A removable polycarbonate water tank needs a valve that shuts by itself when the tank leaves the robot. All sizes run inward from the inside face of the tank's wall, round a 5 mm hole: an O-ring of 4 x 2 mm lies just behind the wall; a 5 mm steel ball rests on it with its centre at 3.05 mm, and is pushed to 5.45 mm by a 4.2 mm spigot that comes through the hole; a spring 4.4 mm across, 5.5 mm long when the valve is open, pushes the ball back. Design the body that holds these parts and takes a silicone hose of 2.5 mm bore from the tank's pick-up. It lives in water, and 200,000 a year are wanted.

The tank is PC, so a moulded PC body can be bonded to it, and the wall itself then closes the ring's seat. That saves a cap.

- The seat is 7.5 mm across and 2.5 mm deep. With the spigot in, it squeezes the ring's cord by 17%.
- Behind it the bore is about 6 mm, which leaves half a millimetre all round the ball for water.
- Three ribs in the bore leave 4.6 mm between them. They guide the 4.4 mm spring, and their ends stop the ball soon after its stroke, so a tank that is pushed home hard doesn't crush the spring.
- The floor is at 12.6 mm, where the open spring ends. A barb for the hose stands on it, with a bore of 1 mm.
- A flange of 11 mm gives the bond its area.

The inside draws off toward the wall, and two jaws form the barb.

The part in CadQuery (millimetres):

```python
"""Valve body. Bonded inside the tank's wall. A spring shuts the ball on the O-ring; the inlet's spigot seals in that ring and lifts the ball."""

import math
import cadquery as cq

DRAFT = 0.6
HOSE_BORE = 1
VALVE_SPRING = (7.1, 12.6)


def turned(*profile):
    """A profile of (radius, z) revolved about an upright axis."""
    return cq.Workplane("XZ").polyline(profile).close().revolve(360, (0, 0, 0), (0, 1, 0))


def nipple(root, tip):
    """A barb for silicone hose of 2.5 x 3.5."""
    step = (root + tip) / 2
    bore = HOSE_BORE / 2
    root_bore = bore + (tip - root) * math.tan(math.radians(DRAFT))
    return turned((root_bore, root), (1.6, root), (1.6, step), (1.85, step), (1.5, tip), (bore, tip))


start, floor = VALVE_SPRING
valve = turned((3.75, 0), (5.5, 0), (5.5, 1.2), (5, 1.2), (5, 3.2), (4.4, 4), (4.1, floor + 1.2), (0, floor + 1.2), (0, floor), (2.95, floor), (3.1, 2.5), (3.75, 2.5))

# ribs that guide the spring and stop the ball
ribs = (
    cq.Workplane("XY", origin=(0, 0, floor))
    .polarArray(2.85, 0, 360, 3)
    .rect(1.1, 1)
    .extrude(start - floor, taper=DRAFT)
)
hole = cq.Workplane("XY", origin=(0, 0, floor)).circle(1.4 / 2).extrude(1.2)

result = valve.union(ribs).cut(hole).union(nipple(floor + 1.2, floor + 6.2))
```
